In a bait boat one servo draws either of two latch pins through a rocker. This part carries all of them under the deck. Datum: rocker axis, underside of the servo's ears; x starboard, y forward, z up, in mm.

- Latch pins: 4 across, along y at x ±47.5, z 12; stroke 7 forward. A 7 mm clip on each stops at y -27.5; its 6 mm return spring pushes against y -13. Pin noses, at y -45.5, carry 5 N upward.
- Foam wipers, 10 across and 3 thick, to be squeezed to 2 against a wall that leans 14 degrees and crosses the pin axes at y -32.4.
- Rocker: bore 6, 3 thick, underside z 17.5; must turn freely under a washer and ST2.9 screw.
- Servo: body 22.8 x 12.2 centred at x 21.7, 15.9 deep below the ears; screws at x 7.8 and 35.6; lead leaves low on the starboard end; stall torque 0.18 N m.
- Deck bosses end at z 21.5: ST2.9 at x ±28, y -20 and x ±20, y 17.5.
- 30,000 a year, assembled on a bench.

All the moving parts depend on each other's position, so one ABS moulding holds them and goes under the deck as one unit. It is a 2 mm plate, 108 x 56 mm, with hollow towers up to the four deck bosses.

Each pin runs in two upright guides with 4.3 mm holes. One side pin in the mould forms both holes of a pair, so they lie in line. The rear guide stops the clip, and its outer face leans 14 degrees to squeeze the wiper evenly. The front guide takes the return spring.

The rocker turns on a 5.8 mm stub that stands 3.2 mm above its shoulder. The washer therefore clamps the stub and leaves the 3 mm rocker 0.2 mm of play.

The servo's lead would foul a close-fitting window. The window is 6.5 mm longer toward the stern and has a notch for the lead: the servo drops in, slides forward and is screwed to two bosses under the plate.

The part in CadQuery (millimetres):

```python
"""Release frame. Carries servo, rocker and latch pins; the origin lies on the rocker's axis, on top of the plate."""

import math
import cadquery as cq

WALL = 2.5  # hull, deck and guards
THIN = 2  # small mouldings
DRAFT = 0.75
PILOT_D = 2.3
CLEAR_D = 3.2
SMALL_BOSS_D = 5
WELL_Y = 131
WELL_Z = 105
WELL_LEAN = 14
HOPPER_X = 47.5
LATCH_Z = 121
GUIDE_YS = (139.5, 157)
GUIDE_T = 3
GUIDE_W = 11
GUIDE_HOLE_D = 4.3
WIPER_GAP = 2
CHASSIS_Z, CHASSIS_W, CHASSIS_YS = 109, 108, (137.5, 193.5)
TOWERS, TOWER_D, TOWER_Z = ((-28, 150), (28, 150), (-20, 187.5), (20, 187.5)), 9.6, 130.5
ROCKER_Y = 170
ROCKER_Z = 126.5
ROCKER_T = 3
ROCKER_BORE = 6
SERVO_X = 27
SERVO_BOSS_L = 6.5
SERVO_PILOT_D = 1.55
SERVO_CASE = (22.8, 12.2)
SERVO_PLAY, SERVO_SHIFT, SERVO_NOTCH = 0.5, 6.5, (4, 5)  # the servo drops in abaft its place, with its lead in the notch, and slides ahead
SERVO_MID = -5.3
SERVO_HOLES = (-19.2, 8.6)
SIDES = -1, 1


def tan(degrees):
    return math.tan(math.radians(degrees))


def cos(degrees):
    return math.cos(math.radians(degrees))


def peg(d, root, tip):
    """A drafted round on the z axis: d across at the height tip, thicker toward root."""
    length = abs(tip - root)
    cone = cq.Solid.makeCone(d / 2 + length * tan(DRAFT), d / 2, length, cq.Vector(0, 0, root), cq.Vector(0, 0, tip - root))
    return cq.Workplane(obj=cone)


def pad(width, length, radius, root, tip, draft=DRAFT):
    """A drafted block with round corners: width x length at the height tip, larger toward root."""
    grow = abs(tip - root) * tan(draft)
    wide = cq.Sketch().rect(width + 2 * grow, length + 2 * grow).vertices().fillet(radius + grow)
    narrow = cq.Sketch().rect(width, length).vertices().fillet(radius)
    return (
        cq.Workplane("XY", origin=(0, 0, root))
        .placeSketch(wide, narrow.moved(cq.Location(cq.Vector(0, 0, tip - root))))
        .loft(ruled=True)
    )


WIPER_Y = WELL_Y + 0.8 * WALL + (LATCH_Z - WELL_Z + WALL) * tan(WELL_LEAN) + WIPER_GAP / cos(WELL_LEAN)
WIPER_SEATS = [(side * HOPPER_X, WIPER_Y - ROCKER_Y, LATCH_Z - CHASSIS_Z) for side in SIDES]
SERVO_WINDOW = SERVO_CASE[0] + SERVO_PLAY, SERVO_CASE[1] + SERVO_PLAY + SERVO_SHIFT

towers = [(x, y - ROCKER_Y, TOWER_Z - CHASSIS_Z) for x, y in TOWERS] + [(0, 0, ROCKER_Z - CHASSIS_Z)]
guides = [
    (side * HOPPER_X, y + GUIDE_T - t / 2 - ROCKER_Y, t, top)
    for side in SIDES
    for y, t, top in zip(GUIDE_YS, (GUIDE_T + 1.2, GUIDE_T), (LATCH_Z + GUIDE_W / 2, ROCKER_Z - 0.5))
]
servo_screws = [(SERVO_X + x, 0) for x in SERVO_HOLES]
pivot = ROCKER_Z - CHASSIS_Z

frame = pad(CHASSIS_W, CHASSIS_YS[1] - CHASSIS_YS[0], 3, -THIN, 0).translate((0, sum(CHASSIS_YS) / 2 - ROCKER_Y, 0))
for x, y, z in towers:
    frame = frame.union(peg(TOWER_D, -1, z).translate((x, y, 0)))
frame = frame.union(peg(ROCKER_BORE - 0.2, pivot - 1, pivot + ROCKER_T + 0.2))
for x, y, t, top in guides:
    frame = frame.union(pad(GUIDE_W, t - 0.15, 0.5, -1, top - CHASSIS_Z).translate((x, y, 0)))

# parallel to the well's wall
wiper = (
    cq.Workplane("XY")
    .box(2 * GUIDE_W, GUIDE_W + 4, GUIDE_T, centered=(True, True, False))
    .rotate((0, 0, 0), (1, 0, 0), 90 - WELL_LEAN)
)
for seat in WIPER_SEATS:
    frame = frame.cut(wiper.translate(seat))

for x, y in servo_screws:
    frame = frame.union(peg(SMALL_BOSS_D - 0.8, -1, -SERVO_BOSS_L).translate((x, y, 0)))

window = (
    cq.Workplane("XY")
    .box(*SERVO_WINDOW, 2 * (THIN + 1))
    .translate((SERVO_X + SERVO_MID, -SERVO_SHIFT / 2, 0))
)
notch = (
    cq.Workplane("XY")
    .box(2 * SERVO_NOTCH[0], SERVO_NOTCH[1], 2 * (THIN + 1))
    .edges("|Z")
    .fillet(1)
    .translate((SERVO_X + SERVO_MID + SERVO_WINDOW[0] / 2, -SERVO_SHIFT, 0))
)
frame = frame.cut(window.union(notch))

for x, y, z in towers:
    frame = frame.cut(peg(TOWER_D - 3.2, -THIN - 1, z - (THIN if x else ROCKER_T)).translate((x, y, 0)))
for x, y, z in towers[:-1]:
    frame = frame.cut(peg(CLEAR_D, 1, -THIN - 1).translate((x, y, z)))
frame = frame.cut(peg(PILOT_D, pivot + ROCKER_T + 1, pivot - ROCKER_T - 1))
for x, y in servo_screws:
    frame = frame.cut(peg(SERVO_PILOT_D, 1, -SERVO_BOSS_L - 0.5).translate((x, y, 0)))
for x, y, *_ in guides:
    frame = frame.cut(
        cq.Workplane("XZ", origin=(x, y, LATCH_Z - CHASSIS_Z)).circle(GUIDE_HOLE_D / 2).extrude(GUIDE_T, both=True)
    )

result = frame
```
